Design the stiff face of a robot's front bumper. Foam and rubber, 10 mm thick together, are bonded to its front.

Coordinates: x forward from the wheels' centre, y sideways, z up from the floor.
- The whole bumper slides back 37 mm under the robot's nose, whose lower edge is at z 107.
- Until the travel ends, a flat wall must not reach the sonar on the centre line, whose front is at x 398.
- Cover the front between the wheels, whose inner sides are at y ±250. Stay above z 50.
- A flat 2 mm plate with its top at z 105 carries the band from behind.
- Load: 320 N against a wall, on a rubber strip from z 68 to 97.
- People's shins touch it, so no edge or corner may point forward.
- Yearly need: 20.

Shins call for a smooth curve, and 20 a year calls for no press tool. The band is a strip of 2 mm 5052 aluminium, laser cut and rolled in three places: a wide front of 402 mm outside radius and two corners of 97 mm. Flat cheeks run back to x 289, y ±218, so the ends point away from people.

The sonar sets the front. Its face at 398, plus 37 mm of travel, less 10 mm of padding, asks for 425. The band reaches x 427. The 2 mm over is all that the padding may give before the travel ends. There the bumper's two return springs press it against the wall with up to 90 N, about 40 kPa on 80 x 29 mm of strip, so the foam must be a firm one that takes at least 60 kPa at a quarter squeeze.

It stands from z 62 to 105, which leaves 2 mm under the nose. The plate is welded inside the top edge. The strip pushes 20.5 mm below the plate, so 320 N gives 6.6 N m at the weld. Spread over about 140 mm of width, that is 70 MPa, under the 90 or so that this alloy keeps beside a weld. Powder coat goes on after welding.

CAD program (build123d, mm):

```python
"""Bumper band. x and y are the robot's; z = 0 is the band's lower edge, 62 mm above the floor."""

import math
from build123d import *

SHEET = 2  # the band's thickness
BUMPER_END, BUMPER_CORNER, BUMPER_APEX = (289, 218), (392, 172, 95), (447, 0, 400)
BUMPER_Z0 = 62
BUMPER_Z1 = 105
UP = (0, 0, 1)


def run(path, t, inset):
    """The edges of a bent strip at inset to the left of its path of corners (x, y) or (x, y, inner radius)."""
    points = [Vector(*corner[:2]) for corner in path]
    ways = [(b - a).normalized() for a, b in zip(points, points[1:])]
    left = lambda way: Vector(-way.Y, way.X)
    start, edges = points[0] + left(ways[0]) * inset, []
    for corner, point, u, v in zip(path[1:], points[1:], ways, ways[1:]):
        turn = math.atan2(u.cross(v).Z, u.dot(v))
        radius = math.copysign((corner[2] if len(corner) > 2 else t) + t * (turn > 0), turn)
        centre = point - u * radius * math.tan(turn / 2) + left(u) * radius
        arc = [centre - left(way) * (radius - inset) for way in (u, (u + v).normalized(), v)]
        edges += [Edge.make_line(start, arc[0]), Edge.make_three_point_arc(*arc)]
        start = arc[2]
    return [*edges, Edge.make_line(start, points[-1] + left(ways[-1]) * inset)]


def section(path, t, inset=0):
    """The section of a bent strip whose metal lies left of its path."""
    outer, inner = run(path, t, inset), run(path, t, inset + t)
    return Face(Wire([*outer, Edge.make_line(outer[-1] @ 1, inner[-1] @ 1), *inner, Edge.make_line(inner[0] @ 0, outer[0] @ 0)]))


def prow(end, corner, apex):
    """Two flat cheeks, two rolled corners and a wide rolled front."""
    return [(end[0], -end[1]), (corner[0], -corner[1], corner[2]), apex, corner, end]


BUMPER = prow(BUMPER_END, BUMPER_CORNER, BUMPER_APEX)
path = BUMPER
t = SHEET
height = BUMPER_Z1 - BUMPER_Z0
inset = 0

with BuildPart() as rolled:
    with BuildSketch():
        add(section(path, t, inset))
    extrude(amount=height, dir=UP)

result = rolled.part
```
